Sixteen of these sheets form the 8 mm core of a small three-phase generator that reports a servo motor's speed, which makes 80,000 a year. On one centre, a 26 mm six-pole magnet ring turns inside at up to 3000 rpm, and a holder with a 51 mm recess surrounds the core, fixed by three M3 screws at 22.5 mm radius, at 30°, 150° and 270°. The winding has 18 coil sides of 280 wires, each 0.1 mm, in folded 0.125 mm film, and may extend to 18.9 mm radius; the sheets must hold together before the screws go in.

The field reverses at 150 Hz, so the core is built from 0.5 mm coated electrical steel, cut in a progressive die. A 27 mm bore leaves 0.5 mm of air round the magnet, and a 50.85 mm outside slips into the holder.

The 18 slots are 4.4 × 3 mm with fully round ends, so the thin film meets no sharp inner corners. Each has 11 mm² for 2.2 mm² of copper, film and enamel. The slots end at 18.7 mm radius, and the teeth between them are 2.5 mm wide at the narrowest. A 1.2 mm mouth admits the fine wire while the tooth tips still cover most of the bore.

Three 3.2 mm holes pass the screws. Three half-sheared pegs, 2 mm across, lie midway between them on the same radius and clinch the sheets into a pack.

The model, in build123d:

```python
"""Tacho lamination."""

import math
from build123d import *

M3_CLEAR = 3.2
SHEET = 0.5
INTERLOCK_D = 2
INTERLOCK_HEIGHT = 0.25
SLOTS = 18
TACHO_D = 51
TACHO_BORE = 27
TACHO_SLOT_R, TACHO_SLOT_LENGTH, TACHO_SLOT_WIDTH, TACHO_MOUTH = 16.5, 4.4, 3, 1.2
TACHO_SCREW_R = 22.5
CLAMP_ANGLES = (30, 150, 270)
UP = (Align.CENTER, Align.CENTER, Align.MIN)


def polar(r, angle):
    return r * math.cos(math.radians(angle)), r * math.sin(math.radians(angle))


TACHO_SCREWS = [polar(TACHO_SCREW_R, angle) for angle in CLAMP_ANGLES]
TACHO_INTERLOCKS = [polar(TACHO_SCREW_R, angle + 60) for angle in CLAMP_ANGLES]
TACHO_PLAY = 0.15

with BuildPart() as lamination:
    with BuildSketch():
        Circle((TACHO_D - TACHO_PLAY) / 2)
        Circle(TACHO_BORE / 2, mode=Mode.SUBTRACT)
        with PolarLocations(TACHO_SLOT_R, SLOTS):
            SlotOverall(TACHO_SLOT_LENGTH, TACHO_SLOT_WIDTH, mode=Mode.SUBTRACT)
        with PolarLocations(TACHO_BORE / 2 + 0.5, SLOTS):
            Rectangle(3, TACHO_MOUTH, mode=Mode.SUBTRACT)
        with Locations(*TACHO_SCREWS):
            Circle(M3_CLEAR / 2, mode=Mode.SUBTRACT)
    extrude(amount=SHEET)
    with Locations(*TACHO_INTERLOCKS):
        Cylinder(INTERLOCK_D / 2, SHEET + INTERLOCK_HEIGHT, align=UP)
        Cylinder(INTERLOCK_D / 2, INTERLOCK_HEIGHT, align=UP, mode=Mode.SUBTRACT)

result = lamination.part
```
